- Ties two neighbouring legs of a four-legged stool near the floor. An identical piece ties the other two, and the pair are joined at the middle.
- Datum: the stool's vertical axis. The tie's centre line lies 97.5 mm above the floor.
- Legs: 90° apart. At this height each is a channel open toward the axis, with a round end wall of 7 mm inside radius centred 222 mm out.
- The caster sockets inside the legs end 90 mm above the floor.
- A sliding column comes down through the middle. The stop ring at its foot reaches 24 mm from the axis and needs 3 mm of clearance all round.
- Load: each leg takes up to about 560 N and bends outward. The legs carry the bending; the tie limits their spread.
- Shoes knock it. 6,000 a year.

A straight tie between neighbouring legs would leave the two halves of the base unconnected, and one through the middle would block the column. One bent rod does both jobs: it runs from leg to leg by way of a half loop round the axis.

It is 7.94 mm S355 rod, bent on a wire former. The loop has a centre-line radius of 33.5 mm, so its inside is 29.5 mm from the axis and clears the stop ring by 5.6 mm. On each side a neck of 12 mm radius turns the rod outward. The inside of that bend is 8 mm, about one rod diameter, which the steel takes without cracking.

Both necks just touch the middle plane. There they meet the necks of the opposite piece and are welded, which closes the eye. Straight arms run on into the channels, 3.5 mm above the sockets. The ends are chamfered 1 mm.

The part in OpenSCAD (millimetres):

```openscad
// Stretcher. One wire from leg to leg. Its two necks touch those of the other wire, and the half loops make an eye for the column.

$fn = 96;

wire_d = 7.938;
eye_r = 33.5;
neck_r = 12;
wire_angle = 55;
wire_arm = 186.8;
neck_angle = acos((neck_r + wire_d / 2) / (neck_r + eye_r));
end_chamfer = 1;

// Centre of the neck and end of the turn on the +x side
neck_x = (eye_r + neck_r) * sin(neck_angle);
neck_y = (eye_r + neck_r) * cos(neck_angle);
turn_x = neck_x + neck_r * sin(wire_angle);
turn_y = neck_y - neck_r * cos(wire_angle);

eps = 0.01;       // overlap of arm and neck
eps_angle = 0.02; // overlap of eye and neck

// Wire bent about the z axis, counterclockwise from angle start
module bend(r, start, angle) {
    rotate([0, 0, start])
        rotate_extrude(angle = angle)
            translate([r, 0])
                circle(d = wire_d);
}

// Straight wire along z with a chamfered end
module arm() {
    rotate_extrude()
        polygon([
            [0, -eps],
            [wire_d / 2, -eps],
            [wire_d / 2, wire_arm - end_chamfer],
            [wire_d / 2 - end_chamfer, wire_arm],
            [0, wire_arm]
        ]);
}

module wire() {
    union() {
        // Half eye
        bend(eye_r, 90 - neck_angle - eps_angle, 2 * (neck_angle + eps_angle));

        for (side = [0, 1])
            mirror([side, 0, 0]) {
                translate([neck_x, neck_y, 0])
                    bend(neck_r, 270 - neck_angle, neck_angle + wire_angle);

                translate([turn_x, turn_y, 0])
                    rotate([0, 90, wire_angle])
                        arm();
            }
    }
}

wire();
```
